Design the front left landing leg of a 1.2 kg folding drone. It hangs under a motor seat at the arm's tip, closes that seat from below and houses a radio antenna.

Datum: the motor's axis at the seat's lower rim, z up, y outward along the arm, x across the arm.

- The ground is at z = -66 mm. The foot's centre stands at x = -2.7 mm.
- The seat's mouth is 25.6 mm across. Toward the arm's beam, at -y, its wall is cut away over a width of 20 mm; the beam's cover ends 14.05 mm from the axis. Inside, four ribs bear at z = 1.5 mm.
- Two bosses at x = ±9.6 mm bear at z = 3.2 mm. They take 2 mm thread-forming screws, 6 mm long, with 3.8 mm heads, driven from below; the heads must not stand proud.
- The antenna is 4.9 mm across and 52 mm long. It stands upright as low as possible, must not be screened, and its cable leaves upward into the arm.
- A hard landing pushes the foot up with 15 N.
- Dry outdoor use; 30,000 a year.

The antenna rules out metal, so I mould the leg in PA6-GF30, which is stiff and lets radio waves through. It is a hollow cone, 13 mm across at the top and 7.4 mm at the foot, with 1.2 mm walls. The bore is still 5.1 mm wide at its bottom, enough for the antenna, and it widens upward so that the core pulls out. Near the foot the wall has about 24 mm² of section, so 15 N gives only 0.6 MPa; moulding and knocks set the wall, not the landing load.

A 25.3 mm flange closes the seat's round mouth with 0.15 mm of play; two small gaps remain at the corners of the seat's squared tip. Toward the beam, where the seat has no wall, a plain round flange would end 1.4 mm short of the beam's cover and leave a slot about 20 mm long. A tongue fills it, 18 mm wide and as thick as the flange. Its rim is 13.9 mm from the axis, 0.15 mm short of the cover; a gap 1 mm wide remains at each of its sides, where it clears the ends of the seat's wall. The flange is 1.5 mm thick to meet the ribs, which stop it from tilting. A raised pad takes it up to the two bosses, and wells 1.7 mm deep sink the screw heads. The gate sits on a small pip on top of the flange, where its vestige is hidden and touches no fitting face.

CAD program (CadQuery, mm):

```python
"""Left leg."""

import cadquery as cq

SIDES = (1, -1)
DRAFT = 0.6  # walls and bosses
CLEAR = 2.3
BOSS = 4.4
ARM_WALL = 1.2
SEAT_R = 14
LEG_LONG = 66
LEG_TOP = (0.6, 0)
LEG_FOOT = (2.7, 0)
LEG_SCREWS = [(s * 9.6, 0) for s in SIDES]
LEG_SINK = 1.7
FLANGE_T = 1.5
LEG_PAD_H = LEG_SINK + FLANGE_T
LEG_GATE_Y = 8.5  # a pip on the flange takes the gate, clear of the seat's wall
LEG_TONGUE_HALF = 9  # a tongue on the flange reaches to the beam's cover, between the ends of the seat's wall


def leg(long, top, foot, top_d, foot_d):
    """A hollow leg under its flange, which closes the motor seat. top, foot: where its two ends lie off the motor's axis."""

    def ring(share, inset, z):
        x, y = (a + (b - a) * share for a, b in zip(top, foot))
        radius = (top_d + (foot_d - top_d) * share) / 2 - inset
        return cq.Wire.makeCircle(radius, cq.Vector(x, y, z), cq.Vector(0, 0, 1))

    shaft = cq.Workplane(obj=cq.Solid.makeLoft([ring(1, 0, -long), ring(0, 0, 0)], True))
    shaft = shaft.edges("<Z").fillet(0.9)

    flange = cq.Workplane("XY").circle(SEAT_R - ARM_WALL - 0.15).extrude(FLANGE_T, taper=1)
    tongue = (
        cq.Workplane("XY")
        .center(0, -SEAT_R / 2)
        .rect(2 * LEG_TONGUE_HALF, SEAT_R)
        .extrude(FLANGE_T, taper=1)
        .intersect(cq.Workplane("XY").circle(SEAT_R - 0.1).extrude(FLANGE_T, taper=1))
    )
    pad = (
        cq.Workplane("XY", origin=(0, 0, FLANGE_T))
        .placeSketch(cq.Sketch().rect(2 * (LEG_SCREWS[0][0] + 2.95), 6).vertices().fillet(2.9))
        .extrude(LEG_PAD_H - FLANGE_T, taper=1)
    )
    gate = (
        cq.Workplane("XY", origin=(0, LEG_GATE_Y, FLANGE_T))
        .placeSketch(cq.Sketch().rect(3, 1.6).vertices().fillet(0.3))
        .extrude(LEG_PAD_H - FLANGE_T, taper=1)
    )

    bore = cq.Workplane(
        obj=cq.Solid.makeLoft([ring(1 - 1.8 / long, ARM_WALL, 1.8 - long), ring(-4 / long, ARM_WALL, 4)], True)
    )
    sinks = cq.Workplane("XY").pushPoints(LEG_SCREWS).circle((BOSS - 0.3) / 2).extrude(LEG_SINK, taper=DRAFT)
    holes = cq.Workplane("XY").pushPoints(LEG_SCREWS).circle(CLEAR / 2).extrude(LEG_PAD_H)

    return shaft.union(flange).union(tongue).union(pad).union(gate).cut(bore).cut(sinks).cut(holes)


def make_right_leg():
    return leg(LEG_LONG, LEG_TOP, LEG_FOOT, 13, 7.4)


def make_left_leg():
    return make_right_leg().mirror("YZ")


result = make_left_leg()
```
